The skirt closes the foot of an indoor patrol robot; we need 40 a year. Heights are from the floor, radii from the robot's vertical axis. Angles run from the left side (0°) through the rear (90°).

- It stands on a base plate with its top at 32 mm and M5 threads at radius 239 mm, at 0, 74, 106, 180, 254 and 286°.
- The body above ends at 146 mm, with an inside radius of 266.4 mm. It is lowered over the skirt and strays by a millimetre or so.
- Castors swing out to radius 242 mm. The drive wheels reach 224 mm at 0 and 180°.
- A battery 96 mm wide, lying from 40 to 118 mm, slides out at the rear. A door closes the gap; its plug part is 101 mm wide and reaches from 39.5 to 139 mm. It is screwed on 14° either side of the rear, at 54 and 130 mm.
- Two 20 mm sonars look out 22° either side of the rear, at 120 mm.

It takes only knocks from feet.

A large, thin, round wall at 40 a year suits vacuum forming in ABS, 3.6 mm thick. The part is formed as a tub and then routed.

The wall leans out by 10 mm over its 120 mm height, nearly 5°, so it releases from the mould. At the top it reaches radius 264 mm and stands 6 mm inside the body with 2.4 mm of play. The foot has a 7 mm radius, which helps the sheet to draw.

The floor is cut away to radius 246 mm, 4 mm clear of the castors. Six round tabs reach in to radius 229 mm for the screws, 5 mm short of the drive wheels.

The rear notch is 102 mm wide and starts at 39 mm, just under the battery. It runs out through the rim, because a closed opening would leave only a weak strip about 13 mm high above the door's plug part. Four 5 mm holes take M4 inserts for the door, and two of 20.1 mm take the sonars.

The part in build123d (millimetres):

```python
"""Skirt."""

import math
from build123d import *

SIDES = (1, -1)
CLEAR = {2: 2.4, 2.5: 2.9, 3: 3.4, 4: 4.5, 5: 5.5, 6: 6.6, 8: 9}  # clearance holes


def polar(r, degrees):
    return r * math.cos(math.radians(degrees)), r * math.sin(math.radians(degrees))


WALL = 3.6
GLUE = 0.1
WAIST_R = 270
PLATE_Z = 20
PLATE_T = 12
FLOOR = PLATE_Z + PLATE_T
SKIRT_R, SKIRT_TOP_R, SKIRT_TOP, SKIRT_EDGE = 254, 264, 152, 7  # the body laps over its rim with 2.4 of play
SKIRT_LEAN = math.degrees(math.atan2(SKIRT_TOP_R - SKIRT_R, SKIRT_TOP - FLOOR))
SKIRT_OPEN, SKIRT_SCREW_R, SKIRT_TAB = 246, 239, 20
SKIRT_TURNS = (0, 74, 106, 180, 254, 286)
BAY_W = 102
BAY_Z = 39
BAY_R = 5
LAP_T = 4
LAP_SCREW_TURN = 14
LAP_SCREW_Z = (54, 130)
SONAR_TURN = 22
SONAR_Z = 120
SONAR_D = 20
BATTERY = (96, 290, 78)
BATTERY_Y = 45
BATTERY_FRONT, BATTERY_REAR = (BATTERY_Y + side * BATTERY[1] / 2 for side in (-1, 1))
PAD_T = 6
BATTERY_PLAY = 0.75 * PAD_T  # the foam pads round the battery are squeezed by a quarter
PAD_SEAT = BATTERY_REAR + BATTERY_PLAY


def skirt_form(inset=0.0, top=SKIRT_TOP):
    lean = (SKIRT_TOP_R - SKIRT_R) / (SKIRT_TOP - FLOOR)
    with BuildPart() as tub:
        with BuildSketch(Plane.XZ) as half:
            Polygon((0, FLOOR + inset), *[(SKIRT_R + lean * (z - FLOOR) - inset * math.hypot(1, lean), z) for z in (FLOOR + inset, top)], (0, top), align=None)
            fillet(half.vertices().group_by(Axis.Y)[0].sort_by(Axis.X)[-1], SKIRT_EDGE - inset)
        revolve(axis=Axis.Z)
    return tub.part


def on_skirt(z, turn=0):
    """A place on the skirt's skin, facing out; turn counts from the rear."""
    return Rot(0, 0, turn) * Location((0, SKIRT_R + (z - FLOOR) * math.tan(math.radians(SKIRT_LEAN)), z), (-90 - SKIRT_LEAN, 0, 0))


def bay_prism(w, low, top, r):
    """An outline about the battery's opening, drawn out through the skirt's rear."""
    with BuildPart() as prism:
        with BuildSketch(Plane.XZ.offset(-PAD_SEAT)), Locations((0, (low + top) / 2)):
            RectangleRounded(w, top - low, r)
        extrude(amount=PAD_SEAT - WAIST_R - LAP_T)
    return prism.part


LAP_SCREWS = [on_skirt(z, side * LAP_SCREW_TURN) for side in SIDES for z in LAP_SCREW_Z]
SONARS = [on_skirt(SONAR_Z, -side * SONAR_TURN) for side in SIDES]


def skirt_opening():
    """The skirt's floor is cut away but for a rim and six tabs."""
    with BuildSketch() as opening:
        Circle(SKIRT_OPEN)
        with Locations(*[Rot(0, 0, turn) * Pos(SKIRT_SCREW_R + SKIRT_TAB / 2, 0) for turn in SKIRT_TURNS]):
            SlotCenterToCenter(SKIRT_TAB, SKIRT_TAB, mode=Mode.SUBTRACT)
        fillet([v for v in opening.vertices() if math.hypot(v.X, v.Y) > SKIRT_OPEN - 0.1 and abs(v.Y) > 1], 6)
    return opening.sketch


with BuildPart() as skirt:
    add(skirt_form())
    add(skirt_form(WALL, SKIRT_TOP + 1), mode=Mode.SUBTRACT)
    extrude(skirt_opening(), amount=FLOOR + 2 * WALL, mode=Mode.SUBTRACT)
    with Locations(*[(*polar(SKIRT_SCREW_R, turn), FLOOR) for turn in SKIRT_TURNS]):
        Cylinder(CLEAR[5] / 2, 4 * WALL, mode=Mode.SUBTRACT)
    add(bay_prism(BAY_W, BAY_Z, SKIRT_TOP + 2 * BAY_R, BAY_R), mode=Mode.SUBTRACT)
    with Locations(*LAP_SCREWS):
        Cylinder(2.5, 4 * WALL, mode=Mode.SUBTRACT)  # for M4 inserts
    with Locations(*SONARS):
        Cylinder((SONAR_D + GLUE) / 2, 4 * WALL, mode=Mode.SUBTRACT)

result = skirt.part
```
